- Closes the back of a robot's torso and carries its switch and sockets. Datum: the middle of the lower edge.
- The frame behind it is 358 mm wide and 279 mm high. It has M4 threads 110 mm to each side, at heights of 4, 149 and 275 mm.
- Four 22 mm panel fittings, with nuts 28 mm across flats: main switch and charging socket 80 mm to each side at 39 mm; reset button and data socket 105 mm to each side at 250 mm.
- Two fans in the torso's sides, each with a 57 mm opening, move air past computers in the upper half. This panel must pass as much air as both.
- Loads: a thumb on a button, a pull on a plug.
- It comes off for service. 10 a year.

Flat sheet does the whole job: 1 mm 5052, laser-cut in one pass and powder-coated. No folds are needed, since six screws hold the panel to the frame at three heights and the fittings see only hand forces.

The outline is the frame's, 358 × 279 mm, with 3 mm corners. The fittings get 22.4 mm holes.

The vents are 15 upright slots, 5 mm wide and 75 mm long, 12 mm apart. Together they open 15 × 370 = 5,550 mm², against 5,100 mm² for the two fan openings. They lie between heights of about 177 and 252 mm, from the upper half of the computers upward. The 7 mm bars between them keep the sheet firm, and the row ends 3 mm short of the nuts of the reset button and data socket.

The model, in OpenSCAD:

```openscad
// Back panel. x runs across and y up; the middle of its lower edge, the brief's datum, is at (0, 56).

$fn = 96;

M4_CLEAR = 4.5;
TORSO_HALF = 179;
// a plate of the frame: [z, thick]; z: height of its underside
BASE_DECK = [56, 8];
SHELF_DECK = [201, 8];
TOP_DECK = [327, 8];
BACK_PANEL = 1;
BACK_SCREWS = [-110, 110];
SWITCH_AT = [-80, 95];      // in the back panel
CHARGE_AT = [80, 95];
RESET_AT = [-105, 306];     // in the back panel
DATA_AT = [105, 306];
PANEL_HOLE = 22.4;

DECKS = [BASE_DECK, SHELF_DECK, TOP_DECK];
BACK_HOLES = [for (deck = DECKS, x = BACK_SCREWS) [x, deck[0] + deck[1] / 2]];

function deck_top(deck) = deck[0] + deck[1];

module disc(d, points) {
    for (p = points)
        translate(p) circle(d = d);
}

module rect(x0, x1, y0, y1, r) {
    offset(r) offset(delta = -r)
        translate([x0, y0]) square([x1 - x0, y1 - y0]);
}

module slot(a, b, width) {
    hull() disc(width, [a, b]);
}

module vents() {
    for (x = [-84:12:84])
        slot([x, 235], [x, 305], 5);
}

module outline() {
    rect(-TORSO_HALF, TORSO_HALF, BASE_DECK[0], deck_top(TOP_DECK), 3);
}

linear_extrude(BACK_PANEL)
    difference() {
        outline();
        disc(M4_CLEAR, BACK_HOLES);
        disc(PANEL_HOLE, [SWITCH_AT, CHARGE_AT, RESET_AT, DATA_AT]);
        vents();
    }
```
